This plate takes the heat of a processor and passes it to six heat pipes soldered into it. The datum is the point of its contact face that lies on the processor's centre when the cooler is mounted centred; x runs along the pipes, z upwards.

1. The processor's lid is 68 x 51 mm, long side on x, and gives off 180 W. All of it must be covered. The cooler can be mounted centred on the lid, or 3 or 6 mm off centre towards -x.
2. The pipes are 6 mm in diameter, with axes at z = 5 and y = ±3.25, ±9.75 and ±16.25. They are laid in from above, and their bends rise out of the plate towards both ends.
3. A clamping cap rests on the plate at z = 4.5, outside the pipes, and its skirt leaves 56.8 mm of width.
4. The cap presses with 314 N.
5. The face must be flat after soldering.
6. 30,000 a year.

The lid is wider than the group of pipes, so heat has to travel sideways as well as up. That calls for copper. The plate is 76 x 56 x 4.5 mm and runs from x = -35 to 41: centred, it overlaps the lid by 1 mm at the -x end, 7 mm at the +x end and 2.5 mm at the sides, and leaves 0.4 mm to the skirt on each side. The +x end is 6 mm longer for the sake of the offsets. With 35 mm at both ends, a plate mounted 3 or 6 mm off centre would leave 2 or 5 mm of the lid bare at the +x end; now it overlaps the lid there by 4 or 1 mm. The pipes would fit the plate either way round, so the soldering jig must hold it with the long end at +x.

The grooves have a radius of 3.05 mm, which leaves 0.05 mm round a pipe for solder. The pipe axes lie 0.5 mm above the plate's top, so each groove is widest at its mouth and the pipe drops in. Under the grooves 1.95 mm of copper remains.

The plate is sawn from flat bar. The grooves run out at both ends, so a ball mill cuts each in a straight pass. The bar leaves stock on the contact face; it is skimmed flat after soldering, which bows the plate, and then nickel plated.

The model, in CadQuery:

```python
"""Contact plate. The origin lies 3 mm below the contact face, in line with the centre of a lid on which the cooler is centred."""

import cadquery as cq

FACE_Z = 3  # height of the contact face above the origin
BASE_L, PLATE_W, PLATE_T = 70, 56, 4.5
OFFSET = 6  # the cooler's furthest offset towards -x, added to the plate at its +x end
PIPE_D = 6
PIPE_N = 6
PIPE_PITCH = 6.5
PIPE_Z = 8
SOLDER = 0.05  # gap round a pipe
GROOVE_R = PIPE_D / 2 + SOLDER

grooves = (
    cq.Workplane("YZ", origin=(0, 0, PIPE_Z))
    .rarray(PIPE_PITCH, 1, PIPE_N, 1)
    .circle(GROOVE_R)
    .extrude(BASE_L, both=True)
)

plate = (
    cq.Workplane("XY", origin=(OFFSET / 2, 0, FACE_Z))
    .box(BASE_L + OFFSET, PLATE_W, PLATE_T, centered=(True, True, False))
    .cut(grooves)
)

result = plate
```
